Job: pass a micro servo's torque to the toothed crank of a gripper.

The servo's shoulder is z = 0. Above it stands a 5 mm spline with 20 teeth, 4.4 mm across their roots and 3.3 mm long, tapped M2 for a screw with a 7 mm washer. A plate lies between servo and crank, from z = -1.7 to 4.3, with a 14 mm hole round the shaft. The crank's teeth occupy z = 4.5 to 7.5: 24 teeth, module 1.5, 20° pressure angle, its axis 30.75 mm from the servo's.

Peak torque is 0.34 N m. The claw is open to coolant and swarf, and the gear runs without grease. 600 a year.

The centre distance gives the teeth: 2 × 30.75 / 1.5 - 24 = 17, about the fewest that a standard 20° hob cuts without undercut. The outside is 28.5 mm.

The gear has to reach through the plate, so a 10 mm neck, 4.5 mm long, stands on the servo's shoulder. It clears the hole by 2 mm all round and holds the whole spline. The toothed rim is 3 mm wide, like the crank. Above it a 13 mm boss, 1.5 mm high, carries the washer.

Neck and boss are both smaller than the teeth's root, so the hob runs out freely on either side. I turn the blank from 303 stainless, which cuts well and bears coolant without a coating that the teeth would wear off. The spline is broached through. The teeth are thinned by 0.1 mm for backlash; the peak force on a tooth is 0.34 / 0.01275 = 27 N.

The model, in FreeCAD:

```python
"""Pinion. z = 0 is the underside of the toothed rim, 4.5 mm above the servo's shoulder."""

import math
import FreeCAD as App
import Part
from FreeCAD import Vector

LINK_T = 3
MODULE = 1.5
PINION_TEETH = 17
PINION_BACKLASH = 0.1
PINION_HUB_D, PINION_BOSS = 13, 1.5
PINION_NECK_D = 10
PINION_NECK = 4.5
SPLINE_D = 5
SPLINE_ROOT = 4.4
SPLINE_TEETH = 20
SPLINE_PLAY = 0.1


def polar(r, angle):
    return Vector(r * math.cos(math.radians(angle)), r * math.sin(math.radians(angle)), 0)


def chamfered(points):
    """The corners of a half section (r, z); a third number breaks that corner."""
    corners = []
    for k, (r, z, *c) in enumerate(points):
        if not c:
            corners.append((r, z))
            continue
        for r1, z1, *_ in (points[k - 1], points[(k + 1) % len(points)]):
            share = c[0] / math.hypot(r1 - r, z1 - z)
            corners.append((r + (r1 - r) * share, z + (z1 - z) * share))
    return corners


def polygon_face(points):
    return Part.Face(Part.makePolygon(points + points[:1]))


def half_section(points):
    """A face to revolve about z."""
    return polygon_face([Vector(r, 0, z) for r, z in chamfered(points)])


def gear_sketch(teeth, backlash):
    """Root circle and involute teeth, 20 degrees; each flank is a radial foot and one arc."""
    pitch = MODULE * teeth / 2
    base, root, tip = pitch * math.cos(math.radians(20)), pitch - 1.25 * MODULE, pitch + MODULE
    involute = lambda r: math.tan(math.acos(base / r)) - math.acos(base / r)
    half = lambda r: math.degrees((math.pi * MODULE / 2 - backlash) / (2 * pitch) + involute(pitch) - involute(r))
    edges = []
    for k in range(teeth):
        angle = k * 360 / teeth
        following = (k + 1) % teeth * 360 / teeth
        left, right = ([polar(r, angle + side * half(r)) for r in (base, pitch, tip)] for side in (-1, 1))
        left_foot, right_foot = polar(root, angle - half(base)), polar(root, angle + half(base))
        edges += [
            Part.LineSegment(left_foot, left[0]).toShape(),
            Part.Arc(*left).toShape(),
            Part.Arc(left[2], polar(tip, angle), right[2]).toShape(),
            Part.Arc(*right[::-1]).toShape(),
            Part.LineSegment(right[0], right_foot).toShape(),
            Part.Arc(right_foot, polar(root, angle + 180 / teeth), polar(root, following - half(base))).toShape(),
        ]
    return Part.Face(Part.Wire(edges))


def serration(play=0):
    return [polar((d + play) / 2, (k + half) * 360 / SPLINE_TEETH) for k in range(SPLINE_TEETH) for d, half in ((SPLINE_D, 0), (SPLINE_ROOT - play / 2, 0.5))]


def pinion_section():
    web, top, bore = PINION_HUB_D / 2 + 1, LINK_T + PINION_BOSS, (SPLINE_ROOT + SPLINE_PLAY) / 2
    return [(bore, -PINION_NECK), (PINION_NECK_D / 2, -PINION_NECK, 0.3), (PINION_NECK_D / 2, 0), (web, 0), (web, LINK_T),
            (PINION_HUB_D / 2, LINK_T), (PINION_HUB_D / 2, top, 0.3), (bore, top)]


pinion = gear_sketch(PINION_TEETH, PINION_BACKLASH).extrude(Vector(0, 0, LINK_T))
pinion = pinion.cut(Part.makeCylinder(SPLINE_D / 2, LINK_T))
hub = half_section(pinion_section()).revolve(Vector(0, 0, 0), Vector(0, 0, 1), 360)
pinion = pinion.fuse(hub).removeSplitter()

reach = PINION_NECK + LINK_T
spline = polygon_face(serration(SPLINE_PLAY)).extrude(Vector(0, 0, 2 * reach))
spline.translate(Vector(0, 0, -reach))
pinion = pinion.cut(spline).removeSplitter()

result = pinion
Part.show(result)
```
